- Holds and shields the camera at the nose of a racing quadcopter.
- Datum: midway between the two front posts, at their feet.
- Posts: hexagons, 4.5 mm across flats, 20 mm long, at 12.5 mm to each side. Their flats may stop at any angle. The pod goes on from above before the lid.
- Camera: 14 x 14 x 7 mm body, 4.5 g, lens 13.2 mm in diameter and 13.5 mm long. It looks forward and 55 degrees up, with the lens front centred 20.7 mm ahead and 20.8 mm up.
- Its three-wire lead leaves from the back.
- Propeller discs of 65 mm radius turn about axes 70.5 mm to each side and 47 mm ahead, from 19 to 26 mm up. Stay clear of them.
- Crashes are routine; with this part off the craft, the camera should go in and out without tools or screws.
- 300 a year.

An inclined seat, two vertical sleeves and snap catches in one piece, 300 times a year, suit powder printing in PA12: no mould and no supports.

The sleeves are bored 5.4 mm, which clears the posts' 5.2 mm corners at any angle. Two thin ribs of 5.05 mm in each sleeve let the corners bite, so the pod grips without a tight bore along its whole length.

The camera goes in from behind. Its square pocket has 0.2 mm of play a side; two tapered catches press on the flanks and hook 0.5 mm over the back of the body. Each is about 7 mm long and 1.2 mm thick at its root, so opening strains it 1.5 x 1.2 x 0.5 / 7.15² = 1.8%, and it has 1.4 mm to swing.

The hood is 16.4 mm outside with a 14.2 mm bore, and is there to take side knocks. The lens lies free in it, with 0.5 mm a side; the wall is 1.1 mm. A 13.5 mm bore would give the lens 0.15 mm a side, less than the body's 0.2 mm in the pocket, so a knock would reach the lens before the body bears. The body can also tip, by the 0.15 mm between its back and the 5 mm wide catches, on a lever of 7 - 0.2 + 2.5 = 9.3 mm. That moves the lens's front another 13.5 x 0.15 / 9.3 = 0.22 mm, 0.42 mm in all, which a 14 mm bore with its 0.4 mm would just miss. The hood passes the propeller discs by 2.2 mm. The lens ends level with the rim, so a flat hit can still reach it.

CAD program (CadQuery, mm):

```python
"""Camera pod. The nose points to -y. The origin is level with the posts' feet, 26.5 mm behind the midpoint between the front posts.
HOOD_Z and the heights in the POD constants count from 10 mm below the posts' feet (POST_Z)."""

import cadquery as cq
import math

POST_X, POST_Y = 12.5, 26.5
CORNERS = [(1, -1), (-1, -1), (-1, 1), (1, 1)]
PLATE_T, ARM_T = 2, 5
NUT_FLANGE_T = 1
MID_Z = PLATE_T + ARM_T
MID_TOP = MID_Z + PLATE_T
POST_Z = MID_TOP + NUT_FLANGE_T
SLEEVE_D, SLEEVE_BORE, SLEEVE_LEAD_IN = 7.2, 5.4, 0.3  # the bore clears a post's corners by 0.1, at whatever angle its thread stops
RIB_D, RIB_W, RIB_AT = 5.05, 0.6, 1.5  # the corners bite into a thin rib near each end
CAMERA_TILT, HOOD_Y, HOOD_Z = 55, -47.2, 30.8
HOOD_D = 16.4
HOOD_BORE = 14.2  # the lens lies free, even with the camera shifted and tipped in its pocket
LENS_L = 13.5
CAMERA_W, CAMERA_L, CAMERA_R, CAMERA_PLAY = 14, 7, 1, 0.2  # nano camera
CATCH_ROOT_T, CATCH_T, CATCH_W, CATCH_SLIT = 1.2, 0.9, 5, 0.8  # two tapered catches press on the camera's flanks and close behind it
CATCH_GRIP, CATCH_BARB, CATCH_RAMP, CATCH_GAP = 0.1, 0.5, 2.5, 0.15
POD_TOP = 23.5
POD_ROWS = [(POST_Z, (6.5, -43.2), (7.6, -42.6)), (16, (6.6, -47.4), (8.4, -46.2)), (21, (3.5, -50.8), (6, -48.8)), (POD_TOP, (3, -50.8), (5.6, -46))]  # height, chin, cheek
POD_FLANK, POD_SHOULDER, POD_BACK = (12.9, -36.3), (15.8, -27.5), [(9.3, -27), (8.3, -29.6), (6, -30.8)]
POD_COWL = [(7.6, -44, 22), (7.8, -44, 25), (6.1, -39.5, 29), (3, -37.8, 30.4), (6.2, -31, POD_TOP), (12.4, -35.8, POD_TOP)]  # facets from the hood down to the deck
POSTS = [(sx * POST_X, sy * POST_Y) for sx, sy in CORNERS]
LENS = cq.Plane(
    origin=(0, HOOD_Y, HOOD_Z - POST_Z),
    xDir=(1, 0, 0),
    normal=(0, -math.cos(math.radians(CAMERA_TILT)), math.sin(math.radians(CAMERA_TILT))),
)


def left(point):
    return (-point[0], *point[1:])


def pod_row(z, chin, cheek):
    return (
        cq.Workplane("XY", origin=(0, 0, z - POST_Z))
        .moveTo(*left(chin))
        .lineTo(*chin)
        .lineTo(*cheek)
        .threePointArc(POD_FLANK, POD_SHOULDER)
        .lineTo(*POD_BACK[0])
        .threePointArc(POD_BACK[1], POD_BACK[2])
        .lineTo(*left(POD_BACK[2]))
        .threePointArc(left(POD_BACK[1]), left(POD_BACK[0]))
        .lineTo(*left(POD_SHOULDER))
        .threePointArc(left(POD_FLANK), left(cheek))
        .close()
        .val()
    )


def pod_cowl():
    """Five facets run across the pod; on each side, five more meet at the outermost point."""
    *rim, tip = [(x, y, z - POST_Z) for x, y, z in POD_COWL]
    facets = []
    for p, q in zip(rim, rim[1:] + rim[:1]):
        facets += [(p, q, left(q), left(p)), (p, q, tip), (left(p), left(q), left(tip))]
    faces = [
        cq.Face.makeFromWires(cq.Wire.makePolygon([cq.Vector(*point) for point in facet], close=True))
        for facet in facets
    ]
    return cq.Workplane(obj=cq.Solid.makeSolid(cq.Shell.makeShell(faces)))


def sleeve_bore(height):
    r = SLEEVE_BORE / 2
    ribs = [point for z in (RIB_AT, height - RIB_AT) for point in ((r, z - RIB_W / 2), (RIB_D / 2, z), (r, z + RIB_W / 2))]
    return (
        cq.Workplane("XZ")
        .polyline([(0, 0), (r + SLEEVE_LEAD_IN, 0), (r, 2 * SLEEVE_LEAD_IN), *ribs, (r, height), (0, height)])
        .close()
        .revolve(360, (0, 0), (0, 1))
    )


posts, seat, height = POSTS[:2], LENS_L, POD_TOP - POST_Z
wall, flank, behind = CAMERA_W / 2 + CAMERA_PLAY, CAMERA_W / 2 - CATCH_GRIP, seat + CAMERA_L + CATCH_GAP

pod = cq.Workplane(obj=cq.Solid.makeLoft([pod_row(*row) for row in POD_ROWS], True))
pod = pod.union(pod_cowl())
pod = pod.union(cq.Workplane("XY").pushPoints(posts).circle(SLEEVE_D / 2).extrude(height))
pod = pod.union(cq.Workplane(LENS).circle(HOOD_D / 2).extrude(-(seat - 2)))
pod = pod.cut(cq.Workplane(LENS).circle(HOOD_BORE / 2).extrude(-seat))

# the camera goes in from behind
pocket = (
    cq.Sketch()
    .rect(2 * wall, 2 * wall)
    .vertices()
    .fillet(CAMERA_R + CAMERA_PLAY)
    .reset()
    .rect(2 * (wall + CATCH_ROOT_T + CATCH_SLIT), CATCH_W + 2 * CATCH_SLIT)
    .clean()
)
pod = pod.cut(cq.Workplane(LENS).workplane(offset=-seat).placeSketch(pocket).extrude(-2.5 * CAMERA_L))

# the catches end with their ramps, and have 1.4 to swing
catch = [
    (wall, seat), (wall + CATCH_ROOT_T, seat), (flank + CATCH_T, behind), (flank + CATCH_T, behind + CATCH_RAMP), (wall, behind + CATCH_RAMP),
    (CAMERA_W / 2 - CATCH_BARB, behind), (flank, behind),
]
catch_plane = cq.Plane(origin=LENS.origin, xDir=LENS.xDir, normal=LENS.yDir)
for points in (catch, [left(point) for point in catch]):
    pod = pod.union(cq.Workplane(catch_plane).polyline(points).close().extrude(CATCH_W / 2, both=True))

for x, y in posts:
    pod = pod.cut(sleeve_bore(height).translate((x, y, 0)))

result = pod
```
